Chilled liquid runs through this part, and solvent vapour from a rotary evaporator condenses on its outside. It hangs in an upright glass column. The datum is the column's axis, at the height of two coolant necks.

- Cooling surface: 1,000 cm² or more.
- Necks: glass, 8 mm bores, level and parallel, 18 mm each side of the axis. They open in the column's inner wall. Coolant enters by one and leaves by the other; both joints are permanent.
- Column: 77.4 mm bore.
- Below: the vapour inlet tube reaches up to 270 mm under the datum.
- Three short stays will steady the lower end against the column.
- Coolant at 3 bar inside; vapour of common solvents at 10 mbar outside.
- Condensate must drip freely to a receiver underneath.
- Production: 800 a year.

A plain jacket on a column this wide offers too little surface, so I wind a tube inside it. Borosilicate resists the solvents and fuses to the glass necks. The tube is wound hot and then annealed.

The tube is 8 mm across, to fit the necks, and makes 23 turns at 30 mm radius. That gives 23 × 188.7 × π × 8 = 1,090 cm² before the leads are counted.

The turns are 68 mm across and stand 4.7 mm off the column's wall. Their pitch of 9.6 mm leaves gaps of 1.6 mm, so vapour reaches the tube all round. The lowest turn stays 19 mm above the inlet tube.

Both ends must finish at the top. One lead therefore runs straight down inside the turns, 1.4 mm clear of them, and joins the lowest. Lead bends have a 12 mm radius. The two beside the coil round corners that lie 12 mm along from its ends. With corners at 27.5 mm the upper lead's bend would swing out to 0.2 mm from the column's wall, and the lower lead's would pass 0.1 mm under the lowest turn, which is less than hot-wound glass can hold. At 12 mm these gaps are 4.6 and 1.2 mm.

At 3 bar the 1 mm wall carries 0.3 × 3 / 1 = 0.9 MPa. The vacuum outside adds 0.3.

The model, in CadQuery:

```python
"""Coil. The origin lies on the column's axis, 630 mm under the brief's datum; z points up."""

import cadquery as cq

COIL_R, COIL_D, COIL_PITCH, COIL_TURNS, COIL_Z, COIL_BEND = 30, 8, 9.6, 23, 383, 12
COOLANT_X = 18
COOLANT_Z = 630
COIL_WALL = 1
X = cq.Vector(1, 0, 0)
Y = cq.Vector(0, 1, 0)


def coil_leads():
    """From the right neck down to the coil's foot, and from its head to the left neck."""
    foot, head = cq.Vector(0, -COIL_R, COIL_Z), cq.Vector(0, -COIL_R, COIL_Z + COIL_TURNS * COIL_PITCH)
    right, left, run = cq.Vector(COOLANT_X, 10, COOLANT_Z), cq.Vector(-COOLANT_X, 10, COOLANT_Z), X * -12  # short, to keep the bends off the wall and the lowest turn
    return [right + Y * 32, right, cq.Vector(right.x, right.y, COIL_Z), foot - run, foot], [head, head + run, left, left + Y * 32]


def tube(path, start, heading, frenet=False):
    return (
        cq.Workplane(cq.Plane(origin=start, normal=heading))
        .circle(COIL_D / 2)
        .circle(COIL_D / 2 - COIL_WALL)
        .sweep(path, isFrenet=frenet, transition="transformed")
        .solids()
        .val()
    )


down, up = (tube(cq.Wire.makePolygon(lead).fillet(COIL_BEND), lead[0], lead[1] - lead[0]) for lead in coil_leads())
helix = cq.Wire.makeHelix(COIL_PITCH, COIL_PITCH, COIL_R, lefthand=True).moved(cq.Location((0, 0, 0), (0, 0, 1), -90))
turn = tube(helix, cq.Vector(0, -COIL_R, 0), X * -1, frenet=True)
turns = [turn.moved(cq.Location((0, 0, COIL_Z + k * COIL_PITCH))) for k in range(COIL_TURNS)]

result = cq.Workplane(obj=down.fuse(*turns, up, glue=True, tol=1e-3))
```
